- Holds a mobile robot's battery down on its foam pad.
- Datum: y from the battery's middle, z from the top of two steel shelves, one on each side.
- Battery: 278 mm wide, 10.5 kg. A channel 41 mm wide and 3 deep runs across its top; where its floor meets the battery's sides, the edge is rounded to a radius of 2.9 mm. The channel's floor lies at z 140 with the pad loose; the pad should be squeezed by 1.5 mm.
- Shelves: 10 mm thick, from y 141 to 162, with an M6 thread at y ±153.
- Nothing may stand above the battery's top.
- Load: floor joints and knocks up to 3 g, or 310 N.
- Mechanics take it off from above to change the battery.
- 500 a year.

The strap is a bridge: two feet, two legs and a top that lies in the battery's channel. DC01 strip, 40 × 3 mm, fills the channel flush. It is laser cut and bent four times, feet first, and zinc plated.

The height does the clamping. The underside of the top is 138.5 mm above the shelves, 1.5 less than the loose battery needs. Screwing the feet down squeezes the pad by just that much, and no one has to judge a torque. The legs stand 0.5 mm off the battery's sides, so the strap drops on easily.

A knock puts half of 310 N on each leg. From the screw to the leg's middle is 12 mm, so the foot takes up to 155 N × 12 mm = 1.9 N m at the screw. The 6.6 mm hole leaves a section of 33.4 × 3 mm there, 50 mm³, so that is 37 MPa. The squeezed pad's push comes on top. Even if that were another 310 N, the foot would see 74 MPa, about half of DC01's yield strength of at least 140 MPa.

The feet end at y 162, level with the shelves' edges. One M6 screw in each, reached from above, frees the battery.

The model, in build123d:

```python
"""Battery strap."""

import math
from collections import namedtuple
from build123d import *

BASE_Z = 30
BASE_T = 6
BED_T = 10
CASTER_H = 100
BATTERY_SIZE = (98, 278, 212)
STRAP_W = 40
STRAP_T = 3
STRAP_SCREW_Y = 153
PAD_T = 5
PAD_SQUEEZE = 1.5
COARSE = {3: 0.5, 4: 0.7, 5: 0.8, 6: 1, 8: 1.25, 10: 1.5, 12: 1.75, 16: 2}
CLEAR = {3: 3.4, 4: 4.5, 5: 5.5, 6: 6.6, 8: 9, 10: 11, 12: 13.5}
UP = (0, 0, 1)
ON = (Align.CENTER, Align.CENTER, Align.MIN)
BASE_TOP = BASE_Z + BASE_T
SHELF_Z = CASTER_H + BED_T
BATTERY_Z = BASE_TOP + PAD_T - PAD_SQUEEZE


def polar(r, angle):
    return r * math.cos(math.radians(angle)), r * math.sin(math.radians(angle))


def pair(dx, dy, about=(0, 0)):
    return [(about[0] + s * dx / 2, about[1] + s * dy / 2) for s in (1, -1)]


def at(spots, z):
    return [(x, y, z) for x, y in spots]


def facing(point, way, x_dir=None):
    return Plane(point, x_dir=x_dir, z_dir=way).location


Holes = namedtuple("Holes", "kind d mouths way depth pitch", defaults=[None])


def drill(rows):
    """Cuts rows of holes in the part that is being built."""
    for kind, d, mouths, way, depth, _ in rows:
        with Locations([facing(mouth, way) for mouth in mouths]):
            Cylinder((CLEAR[d] if kind == "sunk" else d) / 2, depth, align=ON, mode=Mode.SUBTRACT)
            if kind == "sunk":
                Cone(1.12 * d, d / 2, 0.62 * d, align=ON, mode=Mode.SUBTRACT)
            if kind == "blind":
                core, floor = (d - COARSE[d]) / 2, depth + 3 * COARSE[d]
                Cylinder(core, floor, align=ON, mode=Mode.SUBTRACT)
                with Locations((0, 0, floor)):
                    Cone(core, 0, 0.6 * core, align=ON, mode=Mode.SUBTRACT)


def strip(start, heading, steps, left, right):
    """The face between two offsets of a line that runs from start; a step is a length, or (radius, angle to the left)."""
    here, sides = Vector(*start), ([], [])
    across = lambda angle: Vector(*polar(1, angle + 90))
    for step in steps:
        if isinstance(step, tuple):
            radius = math.copysign(*step)
            centre = here + across(heading) * radius
            for side, offset in zip(sides, (left, right)):
                side.append(Edge.make_three_point_arc(*(centre + across(heading + step[1] * f) * (offset - radius) for f in (0, 0.5, 1))))
            heading += step[1]
            here = centre - across(heading) * radius
        else:
            there = here + Vector(*polar(step, heading))
            for side, offset in zip(sides, (left, right)):
                side.append(Edge.make_line(here + across(heading) * offset, there + across(heading) * offset))
            here = there
    ends = [Edge.make_line(sides[0][k] @ t, sides[1][k] @ t) for k, t in ((0, 0), (-1, 1))]
    face = Face(Wire([ends[0], *sides[0], ends[1], *sides[1][::-1]]))
    return face if face.normal_at().Z > 0 else -face


def folded(start, heading, legs, t):
    """The section of a sheet with square bends of inner radius t; legs are (centre-line length to the corner, turn)."""
    radius, steps, behind = 1.5 * t, [], 0
    for length, turn in legs:
        ahead = radius if turn else 0
        steps += [length - behind - ahead] + ([(radius, turn)] if turn else [])
        behind = ahead
    return strip(start, heading, steps, t / 2, -t / 2)


STRAP_HOLES = [Holes("plain", CLEAR[6], at(pair(0, 2 * STRAP_SCREW_Y), 0), UP, STRAP_T)]
holes = STRAP_HOLES

t, half = STRAP_T, BATTERY_SIZE[1] / 2 + 0.5 + STRAP_T / 2
foot, leg = STRAP_SCREW_Y + 9 - half, BATTERY_Z + BATTERY_SIZE[2] - STRAP_T - SHELF_Z
with BuildPart() as strap:
    extrude(Plane.YZ * folded((-half - foot, t / 2), 0, [(foot, 90), (leg, -90), (2 * half, -90), (leg, 90), (foot, 0)], t), STRAP_W / 2, both=True)
    drill(holes)

result = strap.part
```
